Work or a chuck is clamped to this rotating top of a small milling accessory. It slides on the flat seat of an iron body.

Heights are from that seat, up positive:
- Seat: 100 mm across, with a 40 mm bore for centring.
- Worm wheel: 30 mm hub, its face at -9, held from below by four M3 screws on 11.5 mm radius.
- Spindle: 16 mm, pressed in, from -9 to +8.
- Lock: a 4.9 mm pad with a 45 degree bevel comes in radially, centred at -6, with up to 1.7 kN. It must pull the top down.
- Chuck plate: 16 mm spigot, 5 mm long; fixed by M5 T-nuts 13 mm wide with a 4.5 mm foot, in four 8 mm T-slots.
- Working face: at least 90 mm across and no higher than 20.
- Angle readable every 5 degrees at the rim.
- Cutting force 200 N; swarf and oil.
- 1,500 a year.

Seat, boss and spindle bore must run true to each other, so this is a turned piece. Ductile iron slides well on the iron seat and is tough enough for thin T-slot lips.

The thickness follows from the middle: spindle to 8 mm, 2 mm of clearance and a 5 mm spigot make 15 mm. That leaves 5.5 mm of floor under the slots, 5 mm for the T-nut's foot and 4.5 mm of lip. The slots run out at the rim, so the cutter and the nuts enter there.

The boss is 39.98 mm for a close fit in its bore. Round it runs a groove whose lower flank slopes at 45 degrees; the pad pressing on it draws the table down.

The 100 mm rim matches the seat and carries 72 V-cut lines, alternately 5 and 3.2 mm long, with a 7.5 mm one at zero. A shallow ring groove marks the face.

The model, in FreeCAD:

```python
"""Table."""

import math

import FreeCAD as App
import Part
from FreeCAD import Vector

CLOSE = 0.02
EDGE = 0.5
LOCK_Z = -6
PAD_CLEAR = 0.5
DOVETAIL = 2.5
DOVETAIL_TOP = -3
TABLE_D, TABLE_T, GROOVE_R, GROOVE_W, GROOVE_DEPTH = 100, 15, 42.5, 2, 1
TICK_VEE = 60
TICK_DEPTH = 0.2
ZERO_LINE = 7.5
TABLE_LINES = [ZERO_LINE, *(36 * [5, 3.2])[1:]]
T_THROAT, T_HEAD, T_FLOOR, T_ROOF, T_END = 8, 14, 5.5, 10.5, 18.5  # T-slot 8: the throat of DIN 650, but shallower, as the table is thin
BOSS_D = 40
BOSS_H = 9
CENTRE_D = 16
WHEEL_SCREW_R = 11.5
BOSS_RUN, DOVETAIL_D, DOVETAIL_Z = BOSS_D - CLOSE, BOSS_D - CLOSE - 2 * DOVETAIL, LOCK_Z + PAD_CLEAR
TABLE = [(CENTRE_D, -BOSS_H), (BOSS_RUN, -BOSS_H, 0.3), (BOSS_RUN, DOVETAIL_Z - DOVETAIL), (DOVETAIL_D, DOVETAIL_Z), (DOVETAIL_D, DOVETAIL_TOP), (BOSS_RUN, DOVETAIL_TOP),
         (BOSS_RUN, 0), (TABLE_D, 0), (TABLE_D, TABLE_T, 0.8), (CENTRE_D, TABLE_T, EDGE)]
Z = Vector(0, 0, 1)


def polar(r, angle):
    return r * math.cos(math.radians(angle)), r * math.sin(math.radians(angle))


def corners(rows):
    """The points of a turned outline, with its chamfers."""
    points = []
    for before, (d, z, *size), after in zip(rows[-1:] + rows, rows, rows[1:] + rows[:1]):
        here = Vector(d / 2, 0, z)
        points += [here + (Vector(o[0] / 2, 0, o[1]) - here).normalize() * size[0] for o in (before, after)] if size else [here]
    return points


def turned(rows):
    points = corners(rows)
    outline = Part.Face(Part.makePolygon(points + points[:1]))
    return outline.revolve(Vector(0, 0, 0), Z, 360)


def slot(width, height):
    """A slot along +x from T_END, round at its inner end and open at the rim."""
    end = T_END + TABLE_D / 2
    left, right = Vector(T_END, width / 2, T_FLOOR), Vector(T_END, -width / 2, T_FLOOR)
    arc = Part.Arc(left, Vector(T_END - width / 2, 0, T_FLOOR), right).toShape()
    sides = Part.makePolygon([right, Vector(end, -width / 2, T_FLOOR), Vector(end, width / 2, T_FLOOR), left])
    return Part.Face(Part.Wire([arc] + sides.Edges)).extrude(Vector(0, 0, height))


def drill(at, along, d, depth, point=140):
    """A drilled hole that ends in the drill's point."""
    tip = d / 2 / math.tan(math.radians(point / 2))
    return [Part.makeCylinder(d / 2, depth, at, along),
            Part.makeCone(d / 2, 0, tip, at + along * depth, along)]


def tapped(at, along, m, pitch, depth):
    return drill(at, along, m - pitch, depth + 3 * pitch) + [Part.makeCylinder(m / 2, depth, at, along)]


def grooves(d, z, lengths, depth=TICK_DEPTH, vee=TICK_VEE):
    """Evenly spaced V grooves along a rim, from z."""
    half = 2 * depth * math.tan(math.radians(vee / 2))
    apex = Vector(d / 2 - depth, 0, z)
    section = Part.Face(Part.makePolygon([apex, Vector(d / 2 + depth, -half, z), Vector(d / 2 + depth, half, z), apex]))
    return [section.extrude(Vector(0, 0, length)).rotated(Vector(0, 0, 0), Z, 360 * k / len(lengths))
            for k, length in enumerate(lengths)]


table = turned(TABLE)
for width, height in (T_THROAT, TABLE_T), (T_HEAD, T_ROOF - T_FLOOR):
    table = table.cut([slot(width, height).rotated(Vector(0, 0, 0), Z, 45 + 90 * k) for k in range(4)])

groove_base = Vector(0, 0, TABLE_T - GROOVE_DEPTH)
ring = Part.makeCylinder(GROOVE_R + GROOVE_W / 2, GROOVE_DEPTH, groove_base)
ring = ring.cut(Part.makeCylinder(GROOVE_R - GROOVE_W / 2, GROOVE_DEPTH, groove_base))
table = table.cut(ring)

for k in range(4):
    table = table.cut(tapped(Vector(*polar(WHEEL_SCREW_R, 90 * k), -BOSS_H), Z, 3, 0.5, 6.5))
table = table.cut(grooves(TABLE_D, 0, TABLE_LINES))

result = table.removeSplitter()
Part.show(result)
```
